Two pistons on one axis run in this piece, one for air and one for soap, inside a bottle neck bored to 32.4 mm. Heights are from the face on which a nut, with a 33 mm hole and a 36 mm recess, presses it up against a gasket under the neck's rim (34.8 outside). The air lip, 29.36 across when free, travels from 4.8 to 18.8, and its piston's crown, a flat ring from 15.4 to 22 mm across, must be stopped at 19.4 with up to 60 N. The soap lip, 8.66 across, travels from 22.7 to 36.7 and needs a bore of constant size. A 30.6 mm hub presses in from below, up to 0.2. At the top, a silicone umbrella valve 7 mm across, with a 2 mm stalk, covers the inlet through a 1.2 mm roof. A shroud clips round the soap cylinder, on a tube 11 mm across with an 11.6 mm bead whose catch is at 22.2. Yearly need: 100,000.

Both bores must be concentric, so one polished core forms them in a single PP moulding, with no parting line where a lip runs. The air bore keeps 1% of draft: 29 mm where the lip rests, 28.7 at the top of the stroke, which a soft lip follows. The soap bore is cored at 8 mm and reamed parallel to 8.5, stopping 0.5 mm short of the roof so that the valve's seat stays as moulded.

Outside, the body is 31.2 mm, which clears the neck by 0.6 mm and leaves a wall of just over 1 mm. The air cylinder's roof is 1.5 mm thick. With 60 N on the inner edge of the crown, 6.7 mm from the wall, it sees 60 × 6.7 / (90 × 1.5² / 6), about 12 MPa.

The flange is 35.6 mm across and 1.5 thick. Below it, a pilot bored to 30.5 mm grips the hub by 0.1 mm. Four 1.1 mm inlet ports surround the valve's 1.8 mm hole.

CAD program (FreeCAD, mm):

```python
"""Pump body."""

import math

import FreeCAD as App
import Part
from FreeCAD import Vector

WALL = 1.2
STOUT_WALL = 1.5
DRAFT = 0.01
ROOT_R = 0.3
PRESS = 0.05
GRIP_TAPER = 0.03
LEAD_IN = 0.4
BEAD = 0.3
BEAD_L = 2
SECTORS = 4  # inlet ports round the axis
STROKE, AIR_R, SOAP_R = 14, 14.5, 4.25  # the air bore's radius where its lip rests
NECK_R = 17.4
RETAINER_Z = 40.5
HUB_R = 15.3
GUIDE_L = 12.5
PISTON_Z = RETAINER_Z + GUIDE_L
BODY_Z, BODY_R, RIM_R, PILOT_R, PILOT_L, SOAP_L = 48.8, 15.6, 17.8, 16.4, 3, 18.5
STALK_R = 0.9
INLET_X = 2.2
INLET_R = 0.55
SHROUD_CATCH_H = 1.3
TUBE_R = SOAP_R + WALL + 0.05
AIR_LIP_H = 0.6
ROOF_H = PISTON_Z + WALL + STROKE - BODY_Z
DECK_TOP, SOAP_H = ROOF_H + STOUT_WALL, ROOF_H + SOAP_L
CORED_R, REAMED_H = SOAP_R - 0.25, SOAP_H - 0.5  # a core needs draft, so the soap bore is reamed parallel


def profile(corners):
    """A closed sketch through corners (u, v); a third number rounds that corner."""
    points = [Vector(corner[0], 0, corner[1]) for corner in corners]
    bends = []
    for i, (u, v, *radius) in enumerate(corners):
        point = points[i]
        if radius:
            r = radius[0]
            back = (points[i - 1] - point).normalize()
            ahead = (points[(i + 1) % len(points)] - point).normalize()
            half = back.getAngle(ahead) / 2
            setback = r / math.tan(half)
            middle = point + (back + ahead).normalize() * (r / math.sin(half) - r)
            bends.append((point + back * setback, middle, point + ahead * setback))
        else:
            bends.append((point,))
    edges = []
    for i, bend in enumerate(bends):
        edges.append(Part.LineSegment(bends[i - 1][-1], bend[0]).toShape())
        if len(bend) == 3:
            edges.append(Part.Arc(*bend).toShape())
    return Part.Face(Part.Wire(edges))


def snap_bead(r, catch, depth):
    """A ring bead, or its groove, from the 45 degree catch up over the lead-in; a negative depth points inward."""
    return [(r, catch), (r + depth, catch + abs(depth)), (r + depth, catch + 2 * abs(depth)), (r, catch + BEAD_L)]


pilot = HUB_R - PRESS
air = [(AIR_R - DRAFT * (BODY_Z + h - PISTON_Z - AIR_LIP_H), h, ROOT_R) for h in (ROOF_H, STOUT_WALL)]
body = profile([
    (pilot + GRIP_TAPER, -PILOT_L, ROOT_R), (PILOT_R - 0.1, -PILOT_L, ROOT_R), (PILOT_R, 0),  # pilot, which grips the hub
    (NECK_R - 0.1, 0), (RIM_R - 0.05, STOUT_WALL - 0.7), (RIM_R, STOUT_WALL), (BODY_R, STOUT_WALL),  # flange
    (BODY_R - DRAFT * ROOF_H, DECK_TOP, 1.3), (TUBE_R, DECK_TOP),
    *snap_bead(TUBE_R, DECK_TOP + SHROUD_CATCH_H, BEAD),  # bead for the shroud
    (TUBE_R - 0.25, SOAP_H + WALL, 0.6), (STALK_R, SOAP_H + WALL), (STALK_R, SOAP_H),  # seat of the inlet valve
    (CORED_R, SOAP_H), (CORED_R, REAMED_H), (SOAP_R, REAMED_H), (SOAP_R, DECK_TOP),  # soap bore
    (SOAP_R + 2 * LEAD_IN, ROOF_H), *air, (pilot, 0),  # air bore
]).revolve(Vector(0, 0, 0), Vector(0, 0, 1), 360)

ports = []  # inlet ports
for i in range(SECTORS):
    angle = 2 * math.pi * i / SECTORS
    centre = Vector(INLET_X * math.cos(angle), INLET_X * math.sin(angle), SOAP_H)
    ports.append(Part.makeCylinder(INLET_R, WALL, centre))

result = body.cut(ports)
Part.show(result)
```
